We need a crossbar that carries the inner side of a buoy's battery tray.

- Datum: the bar's midpoint, at the rails' mid-height.
- It joins two aluminium rails of 38.1 mm square tube. Their facing sides stand at 60° to the bar and 747 mm apart along its centre line, closing toward the outside of the buoy. It becomes part of the buoy's frame.
- The tray lies flat on it, level with the rails' tops. Tray and straps are held by M8 blind rivet nuts, 10.9 mm in body and 18 mm deep, on the centre line 70 mm each side of the middle.
- Battery: 15 kg, half of it on this bar. Road jolts reach 2 g, so count on 150 N.
- Damp air over fresh water, for years.
- 200 a year.

The bar has to end flush with the rails' tops, so I use the rails' own size: 38.1 mm square 6063 tube with a 3.18 mm wall. It welds to them without packing, and needs only a saw and a drill.

Both ends are cut 30° off square to lie on the rails, with the longer side toward the buoy's middle. The length is 747 mm on the centre line and 769 mm along the long edge.

Even if the whole 150 N stood at midspan, the moment would be 150 × 0.747 / 4 = 28 N m. At a rivet nut's hole the section modulus is about 3800 mm³, so the stress is 7 MPa.

The two 11 mm holes pierce only the top wall. They are drilled after welding, because weld shrinkage would shift them. A 5 mm hole through top and bottom, 25 mm off the middle, drains the tube, which the rails close at both ends.

The model, in build123d:

```python
"""Middle bearer."""

import math
from build123d import *

LOW = (Align.CENTER, Align.CENTER, Align.MIN)
TUBE, TUBE_WALL = 38.1, 3.18
INNER_R = 590
BAY_R, BEARER_Y, DRAIN_X, DRAIN_D = 630, 135, 25, 5  # the battery stands on two bearers, within arm's reach behind the right rear cover
RIVET_NUT = (11, 18)
STRAP_X = 70


def sin(a):
    return math.sin(math.radians(a))


def tan(a):
    return math.tan(math.radians(a))


DRAIN = [(DRAIN_X, DRAIN_D, "Z")]
STRAP_HOLES = DRAIN + [(s * STRAP_X, RIVET_NUT[0], "+Z") for s in (-1, 1)]


def span(reach, y):
    """Length of a tube at y between two faces that lie at reach from the centre and 60 degrees to it."""
    return 2 * (reach + y / 2) / sin(60)


MIDDLE_BEARER = (span(INNER_R - TUBE / 2, -BAY_R + BEARER_Y), 30, STRAP_HOLES)


def outline(plane, *points):
    """A flat face through (x, y) or (x, y, corner radius)."""
    with BuildSketch(plane) as sketch:
        with BuildLine():
            Polyline(*[p[:2] for p in points], close=True)
        make_face()
        for p in points:
            if len(p) == 3:
                fillet(sketch.vertices().sort_by_distance((*p[:2], 0))[0], p[2])
    return sketch.sketch


def both_sides(*points):
    return [*points, *[(-p[0], *p[1:]) for p in points[::-1]]]


UP = Rot(0, 0, 0)
TO_Y = Rot(-90, 0, 0)
FROM_Y = Rot(90, 0, 0)


def tube(length, mitre, holes):
    lean = TUBE * tan(mitre)
    with BuildPart() as part:
        with BuildSketch(Plane.YZ):
            RectangleRounded(TUBE, TUBE, TUBE_WALL)
            Rectangle(TUBE - 2 * TUBE_WALL, TUBE - 2 * TUBE_WALL, mode=Mode.SUBTRACT)
        extrude(amount=length / 2 + TUBE, both=True)
        extrude(outline(Plane.XY, *both_sides((length / 2 - lean, -TUBE), (length / 2 + lean, TUBE))), amount=TUBE, both=True, mode=Mode.INTERSECT)
        for x, d, along in holes:
            with Locations(Pos(x, 0, 0) * {"Z": UP, "+Z": UP, "Y": TO_Y, "+Y": TO_Y, "-Y": FROM_Y}[along]):
                Cylinder(d / 2, 2 * TUBE, align=LOW if along[0] in "+-" else Align.CENTER, mode=Mode.SUBTRACT)
    return part.part


result = tube(*MIDDLE_BEARER)
```
